Staff in gloves set a robot's fog output with this knob, on the front panel. It goes on a potentiometer with a 6 mm knurled and split shaft, which ends 11.5 mm in front of the panel's face; the shaft's threaded bush, 7 mm across, ends at 3.5 mm and its nut, 10 mm across flats, at 1 mm. The potentiometer has its own stops, 300 degrees apart, and enough friction to stay put. A lamp 35 mm above the shaft must stay visible, the setting must be readable, and the panel is wiped with disinfectant. The yearly need is 500.

A gloved hand wants a large grip, and the lamp leaves room for it: the knob is 45 mm across its flange, 41 at the grip and 18 tall, and starts 1 mm off the panel. It is moulded in ABS and hollow, with walls near 2 mm, so the face doesn't sink. The face is dished 1 mm inside a rim, and a groove 1.2 mm wide points to the setting.

The hub decides whether it stays on. It begins 0.5 mm in front of the bush, which leaves 7.5 mm of shaft to hold. A moulded hole needs draft and would grip at one end only, so it is moulded at about 5.5 mm and then drilled straight to 5.9. That is 0.1 mm under the shaft, whose split halves spring inward. No screw is needed, and the knob pulls off to free the potentiometer's nut.

The model, in OpenSCAD:

```openscad
// Knob. z runs outward along the shaft, from 0.5 mm behind the panel's face. Its drilled boss is pushed on the knurled, split shaft.

$fn = 180;
eps = 0.01;

WALL = 3;
ROOT_R = 0.8;
SEAT_R = 0.5;
KNOB_D = 45;
KNOB_H = 18;
KNOB_GAP = 1.5;
KNOB_FLANGE = 5;
KNOB_WAIST = 41;
KNOB_DISH = 1;
POT_LEN = 15;
// its boss, and its inside corners
KNOB_BOSS = 4.5;
KNOB_BORE = 5.9;
KNOB_R = 1;
KNOB_GRIP = POT_LEN - WALL - KNOB_BOSS;

function xy(p) = [p[0], p[1]];
function unit(v) = v / norm(v);

// The arc that rounds corner p, on the way from a to b.
function arc(a, p, b, radius) =
    let (
        u = unit(a - p),
        v = unit(b - p),
        half = acos(u * v) / 2,
        centre = p + unit(u + v) * radius / sin(half),
        from = p + u * radius / tan(half) - centre,
        start = atan2(from[1], from[0]),
        sweep = (cross(u, v) < 0 ? 1 : -1) * (180 - 2 * half),
        steps = ceil($fn * abs(sweep) / 360)
    )
    [for (i = [0 : steps]) centre + radius * [cos(start + sweep * i / steps), sin(start + sweep * i / steps)]];

// A polygon of [x, y] or [x, y, corner radius].
module outline(points) {
    n = len(points);
    polygon([
        for (i = [0 : n - 1])
            each len(points[i]) == 2
                ? [points[i]]
                : arc(xy(points[(i + n - 1) % n]), xy(points[i]), xy(points[(i + 1) % n]), points[i][2])
    ]);
}

// A flange, a slimmer grip, and a dished face inside a rim.
module knob_moulding() {
    top = KNOB_GAP + KNOB_H;
    flange = KNOB_GAP + KNOB_FLANGE;
    r = KNOB_D / 2;
    grip = KNOB_WAIST / 2;
    face = top - KNOB_DISH;
    // the boss widens from 4.3 to 4.45, 0.5 inside the face
    boss_root = 4.3 + 0.15 * (face - 2 - KNOB_BOSS) / (face - 1.5 - KNOB_BOSS);

    difference() {
        rotate_extrude()
            outline([
                [r - 2, KNOB_GAP],
                [r, KNOB_GAP],
                [r - 0.1, flange, 1],
                [grip + 0.25, flange, SEAT_R],
                [grip, top, 1.5],
                [grip - 3, top],
                [grip - 4.5, face],
                [0, face],
                [0, KNOB_BOSS],
                [4.3, KNOB_BOSS],
                [boss_root, face - 2, ROOT_R],
                [grip - 4.5, face - 2],
                [grip - 2, top - 2, KNOB_R],
                [grip - 1.75, flange - 2],
                [r - 2.1, flange - 2, KNOB_R]
            ]);
        translate([0, 0, KNOB_BOSS])
            cylinder(h = face - 2 - KNOB_BOSS, r1 = 2.75, r2 = 2.6);
        // pointer
        translate([-1.2 / 2, grip / 2 - (grip / 2 - 2) / 2, face - 0.5])
            cube([1.2, grip / 2 - 2, 0.5 + eps]);
    }
}

difference() {
    knob_moulding();
    translate([0, 0, KNOB_BOSS - eps])
        cylinder(h = KNOB_GRIP + eps, d = KNOB_BORE);
}
```
